At each end of a low carrier one bracket holds up the middle of the top cover. At the front it also carries a sensor shelf, at the rear a charging socket. Use one design for both; 2,000 a year.

Heights are from the floor, distances from the vehicle's centre.
- Frame: an upright face at 455 mm, with M6 threads 75 mm either side, 52 mm up.
- Cover: a ledge at 256.5 mm, with M5 threads 74.3 mm either side at 421.5 mm out. The cover's inner rim bears on it 397 mm out.
- Shelf: M4 threads 50 mm either side, 116 mm up.
- Socket: M4 threads 38 mm either side, 121.5 and 173.5 mm up.

The cover's underside slopes down outward, from 257 mm at a radius of 449 mm to 250 mm at 469 mm. At the rear, plugs begin 127 mm either side. Someone may lean on the cover with 400 N; the dock pushes with 100 N.

One bent sheet can reach from the frame to the cover: 3 mm S235, 200 mm wide, laser-cut, bent and powder-coated. The width takes in the cover's screws and stays inside the rear plugs.

A square corner at the top would stick into the sloping cover. Two bends of 45 degrees cut that corner by 20 mm and pass under it.

The sheet is too thin for good threads, so the M4 and M5 holes take pressed-in nuts. Both the shelf's and the socket's holes are in every bracket, which keeps it to one piece.

A 110 x 40 mm window, centred 80 mm up, leaves 90 mm of sheet, the weakest section. Leaning on the cover's inner rim bends it with 400 N x 60 mm = 24 Nm. Over 90 x 3² / 6 = 135 mm³ that is 178 MPa, within S235. The dock pushes 80 mm above the top of the rear frame, which adds 8 Nm. Both at once make 237 MPa, and S235 yields at 235. Before the bracket is made, the window must be narrowed from 110 to 80 mm: the 120 mm of sheet then left carries both at 178 MPa.

CAD program (CadQuery, mm):

```python
"""End bracket. Carries the middle of a cover, and the sensor shelf or the charging socket."""

import math
import cadquery as cq


def sin(a):
    return math.sin(math.radians(a))


def cos(a):
    return math.cos(math.radians(a))


def polar(r, a, centre=(0, 0)):
    return centre[0] + r * cos(a), centre[1] + r * sin(a)


def corners_of(dx, dy, centre=(0, 0)):
    return [(centre[0] + i * dx / 2, centre[1] + j * dy / 2) for i in (-1, 1) for j in (-1, 1)]


SIDES = (1, -1)  # left, right
CLEAR = {3: 3.4, 4: 4.5, 5: 5.5, 6: 6.6, 8: 9, 10: 11}  # ISO 273 medium
COVER_Z = 190
WELL_R = 400
WELL_Z = 258
WELL_T = 1.5
LEDGE_Z = WELL_Z - WELL_T
END_SCREW = polar(428, 80)
SIDE_SCREW = polar(428, 28)
COVER_SCREWS = [(s * x, -y) for x, y in (END_SCREW, SIDE_SCREW) for s in SIDES]
MOUTH_H = 85
MOUTH_Z = COVER_Z - MOUTH_H / 2
MOUTH_SCREWS = corners_of(76, 52)
FRAME_T, BASE_Z = 6, 25
FLOOR_Z = BASE_Z + FRAME_T
RAIL_Y = 455
END_W, END_FOOT_SCREWS = 200, [(-75, 52), (75, 52)]
BRACKET_T, BRACKET_R = 3, 4
SHELF_SCREWS = [(-50, 116), (50, 116)]

CLINCH = {4: (5.4, 7.9), 5: (6.4, 8.7)}  # shank, body


def bends(*corners):
    """Selects the edges along X at two corners (y, z) of the section."""
    a, b = [cq.selectors.NearestToPointSelector((0, y, z)) for y, z in corners]
    return a + b


web = -RAIL_Y - BRACKET_T
shift = BRACKET_T * math.tan(math.radians(22.5))  # inner corners of the two 45 degree bends
outer = [(web + 20, LEDGE_Z), (web, LEDGE_Z - 20)]
inner = [(web + 20 + shift, LEDGE_Z - BRACKET_T), (web + BRACKET_T, LEDGE_Z - 20 - shift)]

bracket = (
    cq.Workplane("YZ")
    .polyline(
        [(15 - WELL_R, LEDGE_Z), *outer, (web, FLOOR_Z + 11)]
        + [(web + BRACKET_T, FLOOR_Z + 11), *inner[::-1], (15 - WELL_R, LEDGE_Z - BRACKET_T)]
    )
    .close()
    .extrude(END_W / 2, both=True)
    .edges(bends(*outer))
    .fillet(BRACKET_R + BRACKET_T)
    .edges(bends(*inner))
    .fillet(BRACKET_R)
)

rail = cq.Workplane("XZ", origin=(0, -RAIL_Y, 0))
foot_holes = rail.pushPoints(END_FOOT_SCREWS).circle(CLEAR[6] / 2).extrude(BRACKET_T)
clinch_holes = (
    rail.pushPoints(SHELF_SCREWS + [(x, MOUTH_Z + z) for x, z in MOUTH_SCREWS])
    .circle(CLINCH[4][0] / 2)
    .extrude(BRACKET_T)
)
window = rail.center(0, 80).rect(110, 40).extrude(BRACKET_T).edges("|Y").fillet(8)
cover_holes = (
    cq.Workplane("XY", origin=(0, 0, LEDGE_Z - BRACKET_T))
    .pushPoints(COVER_SCREWS[:2])
    .circle(CLINCH[5][0] / 2)
    .extrude(BRACKET_T)
)

result = bracket.cut(foot_holes).cut(clinch_holes).cut(window).cut(cover_holes)
```
